A robot vacuum's bumper hangs on four posts through its top cover. This part joins the posts under the cover, pushes the bumper forward and works two switches.

Datum: robot centre; x right, y forward; z = 0 at the post ends. All items are paired left and right.
- Posts: 5 mm, at (122.4, 49.4) and (73.8, 109.4), with holes for 2.2 mm screws. The second pair has spigots 4 mm across, 0.8 long.
- Cover: ceiling at z = +0.3 over the posts, and at +3.3 within 114 mm of the centre, where a rib at z = +0.2 covers each spring.
- Springs: 6 mm outside, along y at x = 40, z = −3.1. Each works between a cover blade, 1.9 mm wide, at y = 90 and this part at y = 108; 1.6 N at rest, 2.6 N pushed in. They must stay in place before the cover's blades engage.
- Switches: rear face y = 83, x 65.6 to 78.4, z −4.5 to −10.3; lever tip at x = 66.6, on the rear face. Pressed at rest, released by a bump.

The bumper moves 4 mm back and rocks 1.15°. 50,000 a year.

The part has to tie four posts together without forcing them. One spigot sits in a round seat and its partner in a slot, so location comes from one post and direction from the other. The remaining screw holes have 0.45 mm of room all round for moulding error.

The plate is 2.5 mm ABS, a curved band with a straight bar across it. A rib 2.5 mm deep under the bar stiffens it over nearly its whole length.

Each spring lies in a trough with an end wall at both ends, so it stays squeezed while the strip is handled. A slot in the rear wall lets the cover's blade in, and the blade then takes over the spring. The troughs widen from 6.4 to 8 mm towards the rear, because the bumper rocks.

Two strikers reach behind the switches and hold the levers down. A nib on each stops against the switch's case, which carries the springs' push at rest, 1.6 N a side, and the knock when the bumper returns. A bump itself moves the striker away from the switch. Injection moulding forms it all in one shot.

CAD program (CadQuery, mm):

```python
"""Bumper strip. Screwed to the bumper's guides under the cover. At rest its two strikers hold the levers down, and their nibs stop on the switches' cases;
a switch opens after 0.5 of the bumper's travel, and takes no part of the blow.
Here z = 0 is the floor; the post ends lie at z = 75.7."""

import math
import cadquery as cq

DRAFT, TALL_DRAFT = 1, 0.6  # degrees; the second on the strikers
SHUT_OFF = 3  # degrees, on hidden edges where the halves of a mould shut on each other
SKIN = 3
FAR = 170  # beyond the outline
NOSE_TOP = 79
BUMPER_TRAVEL = 4
GUIDE_R = 132
GUIDE_ANGLES = (22, 56, 124, 158)
STRIP_TOP, STRIP_T, STRIP_R, STRIP_BAR_Y, GUIDE_SPIGOT = NOSE_TOP - SKIN - 0.3, 2.5, (125, 135.2), (108, 116), (4, 0.8)
STRIP_PLAY = 0.45  # each way, at all of the strip's screws but one
BUMP_SPRING_X, BUMP_SPRING_Y, BUMP_SPRING_Z = 40, 90, STRIP_TOP - 3.1
BUMP_SWITCH_Y = 88
BUMP_SWITCH_Z = 71.2
BUMP_PRESSED = 10
STRIKER_X = (57, 65, 71)
SMALL_CLEAR = 2.5
BUMP_SPRING = (0.45, 6, 9, 24)
SWITCH_T = 5.8
SWITCH_FACE = 5
LEVER_AT = (-5.4, 5.3)
LEVER_L = 10.8
LEVER_LIFT = 12.5


def polar(r, degrees):
    return r * math.cos(math.radians(degrees)), r * math.sin(math.radians(degrees))


def pocket(points, floor, angle):
    """A pocket open at the top, widening by the draft angle from its outline at the floor."""
    depth = STRIP_TOP + 1 - floor
    return (
        cq.Workplane(origin=(0, 0, STRIP_TOP + 1))
        .polyline(points).close()
        .offset2D(depth * math.tan(math.radians(angle)), "intersection")
        .extrude(-depth, taper=angle)
    )


GUIDES = [polar(GUIDE_R, a) for a in GUIDE_ANGLES]
INNER_GUIDES, OUTER_GUIDES = GUIDES[1:3], GUIDES[::3]
TROUGH_Z = BUMP_SPRING_Z - BUMP_SPRING[1] / 2 - 0.1
STRIKER_Y = BUMP_SWITCH_Y - LEVER_AT[1] - polar(LEVER_L, LEVER_LIFT - BUMP_PRESSED)[1] - 0.15


def troughs():
    """Each holds its spring squeezed between two end walls until the cover's blade enters by the slot; they widen backward, for the bumper to rock."""
    x, y = BUMP_SPRING_X, BUMP_SPRING_Y
    right = [(4, y - 0.6), (3.2, STRIP_BAR_Y[0])]
    trough = pocket([(x + u, v) for u, v in right + [(-u, v) for u, v in right[::-1]]], TROUGH_Z, DRAFT)
    y0, y1 = y - 4, y + BUMPER_TRAVEL + 2
    slot = pocket([(x - 1.7, y0), (x + 1.7, y0), (x + 1.7, y1), (x - 1.7, y1)], TROUGH_Z - STRIP_T - 0.5, SHUT_OFF)
    return trough.union(slot).mirror("YZ", union=True)


under, x, (bar, front), (inner, outer, end) = STRIP_TOP - STRIP_T, BUMP_SPRING_X, STRIP_BAR_Y, STRIKER_X
face, back, low = BUMP_SWITCH_Y - SWITCH_FACE, STRIKER_Y - 3, BUMP_SWITCH_Z - SWITCH_T

strip = (
    cq.Workplane(origin=(0, 0, under))
    .circle(STRIP_R[1]).circle(STRIP_R[0]).extrude(STRIP_T)
    .union(cq.Workplane(origin=(0, (bar + front) / 2, under)).rect(136, front - bar).extrude(STRIP_T))
    .intersect(cq.Workplane(origin=(0, (42 + front) / 2, under)).rect(2 * FAR, front - 42).extrude(STRIP_T))
)

arm = (
    cq.Workplane(origin=(0, 0, under))
    .polyline([(x + 5, bar + 1), (inner, bar - 14), (inner, back), (end, back), (end, face), (outer, face), (outer, bar - 9), (outer + 9, bar)])
    .close().extrude(STRIP_T)
)
striker = (
    cq.Workplane("YZ", origin=(end - 4, 0, 0))
    .polyline([(back, under), (face + 0.03, under), (face, BUMP_SWITCH_Z - 0.8), (STRIKER_Y + 0.03, BUMP_SWITCH_Z - 1.15), (STRIKER_Y - 0.02, low + 1),
               (back + 1.1, low - 2), (back + 0.15, low - 2)])
    .close().extrude(8, both=True)
    .intersect(cq.Workplane(origin=(end - 4, 0, under)).rect(8, 2 * FAR).extrude(-30, taper=TALL_DRAFT))
)
rib = cq.Workplane(origin=(0, front - 1.4, under)).rect(2 * outer, 2).extrude(-2.5, taper=DRAFT)
y0, y1 = BUMP_SPRING_Y - 2.6, bar + 2
housing = (
    cq.Workplane(origin=(x, (y0 + y1) / 2, STRIP_TOP))
    .rect(11.6, y1 - y0).extrude(TROUGH_Z - STRIP_T - STRIP_TOP, taper=DRAFT)
)
for feature in (arm, striker, housing):
    strip = strip.union(feature).union(feature.mirror("YZ"))
strip = strip.union(rib).cut(troughs())

# A round seat locates it and a slot clocks it; the outer screws have room all round, and their heads sit as deep as a spigot is long
seat, deep = GUIDE_SPIGOT[0] + 0.15, GUIDE_SPIGOT[1] + 0.05
strip = strip.cut(
    cq.Workplane("XZ", origin=(*INNER_GUIDES[0], 0))
    .polyline([(0, STRIP_TOP), (seat / 2 + 0.1, STRIP_TOP), (seat / 2, STRIP_TOP - 0.1), (seat / 2, STRIP_TOP - deep),
               (SMALL_CLEAR / 2, STRIP_TOP - deep), (SMALL_CLEAR / 2, under), (0, under)])
    .close().revolve(360, (0, 0, 0), (0, 1, 0))
)
for width, depth in ((seat, deep), (SMALL_CLEAR, STRIP_T)):
    strip = strip.cut(cq.Workplane(origin=(*INNER_GUIDES[1], STRIP_TOP)).slot2D(2 * STRIP_PLAY + width, width).extrude(-depth))
strip = strip.cut(
    cq.Workplane(origin=(0, 0, STRIP_TOP)).pushPoints(OUTER_GUIDES).circle(2.2 / 2 + STRIP_PLAY).extrude(-STRIP_T)
)
step = OUTER_GUIDES[0][1] + 4
strip = strip.cut(
    cq.Workplane("YZ")
    .polyline([(0, under), (step, under), (step - GUIDE_SPIGOT[1], under + GUIDE_SPIGOT[1]), (0, under + GUIDE_SPIGOT[1])])
    .close().extrude(FAR, both=True)
)

result = strip
```
